A table lamp with a 200 mm arm needs hidden ballast in its base, at least 1.6 kg and as low and wide as possible, so that it won't tip on an 8 degree slope; we need 12,000 a year, for dry rooms. Measured up from the table, a felt pad 186 mm across ends at 3 mm, and a sheet cover encloses the ballast, 182 mm across inside up to 25 mm high, then stepping in to 130 mm across under a flat top whose underside lies at 43.7 mm and rests on the ballast. On the axis an M12 stud comes down through the cover from a body 24 mm across and ends 18 mm above the table; its nut and washers, 13.8 mm high together and 24 mm across, go on from below with a socket and hold the joint against 6.2 N m.

Grey iron packs the mass into the room at a low price: about 255 cm³ at 7.2 g/cm³ is 1.8 kg. Most of it is a flange 181 mm across and 7 mm thick, right on the pad, where it does most against tipping.

A hat 90 mm across rises from the flange to carry the cover. The recess under it ends 35 mm above the table, which leaves 3.2 mm of stud beyond the nut and 8.7 mm of iron under the clamp. The hat's side is 8.7 mm thick as well, since its inside and outside lean by the same 3 degrees of draft. Together with the filleted corners, that helps the casting cool evenly.

It is cast in green sand, parted at its underside, with a core for the recess. Only the top is faced, because the joint needs it flat, and the 13 mm stud hole is drilled. Paint keeps off rust.

CAD program (CadQuery, mm):

```python
"""Weight."""

from math import radians, tan
import cadquery as cq

PAD_T = 3
DECK_Z = 44.5
COVER_T = 0.8
STUD_HOLE = 13
WEIGHT_R, WEIGHT_T, HAT_R, RECESS_R, RECESS_Z, CAST_DRAFT = 90.5, 7, 45, 35, 35, 3


def section(*corners):
    """Half section through (r, z) corners; a third number rounds that corner."""
    points = [c[:2] for c in corners]
    sketch = cq.Sketch().polygon(points + points[:1])
    for r, z, *radius in corners:
        if radius:
            sketch = sketch.reset().vertices(cq.NearestToPointSelector((r, z, 0))).fillet(radius[0])
    return sketch.reset()


top, flange, lean = DECK_Z - COVER_T, PAD_T + WEIGHT_T, tan(radians(CAST_DRAFT))
profile = section(
    (STUD_HOLE / 2, top),
    (HAT_R - lean * (top - flange), top, 3),
    (HAT_R, flange, 5),
    (WEIGHT_R - lean * WEIGHT_T, flange, 2),
    (WEIGHT_R, PAD_T),
    (RECESS_R + lean * (RECESS_Z - PAD_T), PAD_T, 3),
    (RECESS_R, RECESS_Z, 5),
    (STUD_HOLE / 2, RECESS_Z),
)

result = cq.Workplane("XZ").placeSketch(profile).revolve(360, (0, 0, 0), (0, 1, 0))
```
